The outboard end of a sealed underwater camera head needs a cover that comes off for work on the electronics. The head is used in seawater at 15 bar. Yearly need: two.

Measured along the head's axis from the camera's middle, outward:
- The drum ends at 52, with a 124 bore, an outside radius of 70, and six M4 threads on radius 66, the first at 30 degrees.
- The joint takes an O-ring of 120 bore and 2 cord.
- Inside, a motor 22 across, its axis at radius 43.2, ends at 54. Cables reach out to 51.3, within radius 56.
- A vacuum and relief valve with an M10 body sits on the axis. Its hexagon, 16 across flats, seals on the outer face, and a 16 nut holds it inside. The valve stands 14 above its seat.
- Cover and valve together must end within 100.
- The cover must come off a tight O-ring without a lever at the sealing faces.

A flat lid would bend under 15 bar; a shallow dome carries most of it as compression. With a 113 outer radius and a wall of about 4, the membrane stress is 1.5 x 113 / (2 x 4) = 21 MPa.

The crown is a flat of radius 10, just enough for the valve's hexagon. Inside, a flat of radius 13 takes the nut, with 4.5 of metal between. The crown lies at 75.5, so the valve ends at 89.5, inside the limit.

The spigot reaches 11 into the drum and carries the O-ring groove. It is hollow to radius 57, which clears motor and cables, and the corner of the hollow lies at 55.5, 1.5 beyond the motor's end. The flange is 6 thick, with six clearance holes and two threaded M4 holes between them: two of the cover's own screws, turned into these, jack it off. It is turned from 6061-T6, drilled and hard-coated.

CAD program (build123d, mm):

```python
"""Dome cover, about the head's axis: z = 0 at the camera's middle, outward is -z."""

import math
from build123d import *

CLEAR = {2: 2.4, 3: 3.4, 4: 4.5, 5: 5.5, 6: 6.6, 8: 9}
UP = (0, 0, 1)
DOWN = (0, 0, -1)


def ring_of(radius, count, first=0, z=0):
    """Points evenly round the z axis."""
    return [(radius * math.cos(a), radius * math.sin(a), z) for k in range(count) for a in [math.radians(first + 360 * k / count)]]


DRUM_R = 70
DRUM_BORE_R = 62
DRUM_OUT = -52
COVER_BOLT_R, COVER_FLANGE, COVER_SPIGOT_R = 66, 6, DRUM_BORE_R - 0.04
COVER_SEAL_BORE = 120.7
GROOVE_WIDTH = 2.7
JACK_HOLES = ring_of(COVER_BOLT_R, 2)  # M4: two of its own screws jack a cover off
HEAD_VALVE_D, DOME_CROWN, DOME_FLOOR = 10, -75.5, -71  # each head has its own vacuum port and relief valve
DOME_GROOVE = -47.7
DOME_COVER = [(57, -41), (61, -41), (COVER_SPIGOT_R, -43), (COVER_SPIGOT_R, DRUM_OUT), (DRUM_R, DRUM_OUT), (DRUM_R, DRUM_OUT - COVER_FLANGE + 0.4),
              (DRUM_R - 0.4, DRUM_OUT - COVER_FLANGE), (61, DRUM_OUT - COVER_FLANGE), (10, DOME_CROWN, 113), (HEAD_VALVE_D / 2 + 0.1, DOME_CROWN),
              (HEAD_VALVE_D / 2 + 0.1, DOME_FLOOR), (13, DOME_FLOOR), (57, -55.5, -100)]


def outline(points, plane=Plane.XY):
    """A sketch bounded by lines and arcs."""
    with BuildSketch(plane) as sketch:
        with BuildLine():
            for a, b in zip(points, points[1:] + points[:1]):
                if len(b) > 2:
                    RadiusArc(a[:2], b[:2], b[2])
                else:
                    Line(a[:2], b[:2])
        make_face()
    return sketch.sketch


def turn(profile, mode=Mode.ADD):
    revolve(outline(profile, Plane.XZ), Axis.Z, mode=mode)


def rod(points, d, length, way=UP, mode=Mode.ADD):
    with Locations(*[Plane(origin=p, z_dir=way) for p in points]):
        Cylinder(d / 2, length, align=(Align.CENTER, Align.CENTER, Align.MIN), mode=mode)


def drill(points, d, depth, way=DOWN):
    rod(points, d, depth, way, Mode.SUBTRACT)


def groove(inner_d, outer_d, start, width):
    turn([(inner_d / 2, start), (outer_d / 2, start), (outer_d / 2, start + width), (inner_d / 2, start + width)], Mode.SUBTRACT)


def level(points, z):
    return [(p[0], p[1], z) for p in points]


with BuildPart() as part:
    turn(DOME_COVER)
    groove(COVER_SEAL_BORE, 2 * DRUM_BORE_R, DOME_GROOVE, GROOVE_WIDTH)
    drill(ring_of(COVER_BOLT_R, 6, 30, DRUM_OUT), CLEAR[4], COVER_FLANGE)
    drill(level(JACK_HOLES, DRUM_OUT), 4, COVER_FLANGE)

result = part.part
```
